Please design the sliding contact that takes welding current, 200 A, off a turning table.

It rubs upward against a flat brass ring. The free track runs from 53 to 78 mm radius and the contact's axis is at 66 mm. Below the track, an insulating guide offers a 20.2 mm bore from 2 to 25 mm, with a 0.5 mm chamfer at its mouth, then a 10.2 mm bore down to 29 mm. A spring, 14 mm inside and 18 mm outside, stands on the step at 25 mm. It is 26 mm long when free and 19 mm as fitted, where it presses with 70 N.

The return cable ends in a ring terminal with a 10.5 mm hole, 2.6 mm thick, which must hang below the guide and move with the contact. Allow 5 mm of wear. Rubbing speed is about 4 m/min at most, in graphite grease. 200 machines a year, one in each.

Copper conducts well and, in the graphite grease, runs against brass without galling, so the contact is one piece, turned off the bar. Dry, the two would pick up on each other, so the track must stay greased.

The head is 20 mm across and 9 mm thick. It stays on the free track, from 56 to 76 mm, and its top face of about 284 mm² carries 0.7 A/mm². The guide begins 2 mm below the track, and its mouth and the head's lower edge are each chamfered by 0.5 mm, so a 6 mm head, which would suit the spring at 19 mm, would lose its guidance after 3 mm of wear, and the table's drag and the cable's pull could then tip the contact. An 8 mm head would lose it just at 5 mm. Of the 9 mm, 4 mm is left after 5 mm of wear, 1 mm of it guided at its full width. The spring is 16 mm long as fitted instead of 19, and at 10 N/mm it presses with 100 N at first and 50 N at the end; its designer is asked to allow for that length.

The 10 mm stem passes through the spring and the guide's lower bore. With an M10 thread, its 58 mm² carries 3.4 A/mm². The whole piece is 49 mm long, so 20 mm of stem stands out below the guide. That is room for the 5 mm of travel and for the terminal between two thin nuts, which clamp it without pulling on the guide.

CAD program (CadQuery, mm):

```python
"""Contact shoe."""

import cadquery as cq

EDGE = 0.5  # lead-in chamfer
SHOE_D = 20
SHOE_H = 9  # 5 may wear off, and the rest still reaches into the guide
SHOE_STEM = 10
SHOE_L = 49

stem = (
    cq.Workplane("XY", origin=(0, 0, -SHOE_L))
    .circle(SHOE_STEM / 2)
    .extrude(SHOE_L - SHOE_H)
    .faces("<Z")
    .edges()
    .chamfer(EDGE)
)

shoe = (
    cq.Workplane("XY")
    .circle(SHOE_D / 2)
    .extrude(-SHOE_H)
    .edges("%CIRCLE")
    .chamfer(EDGE)
    .union(stem)
)

result = shoe
```
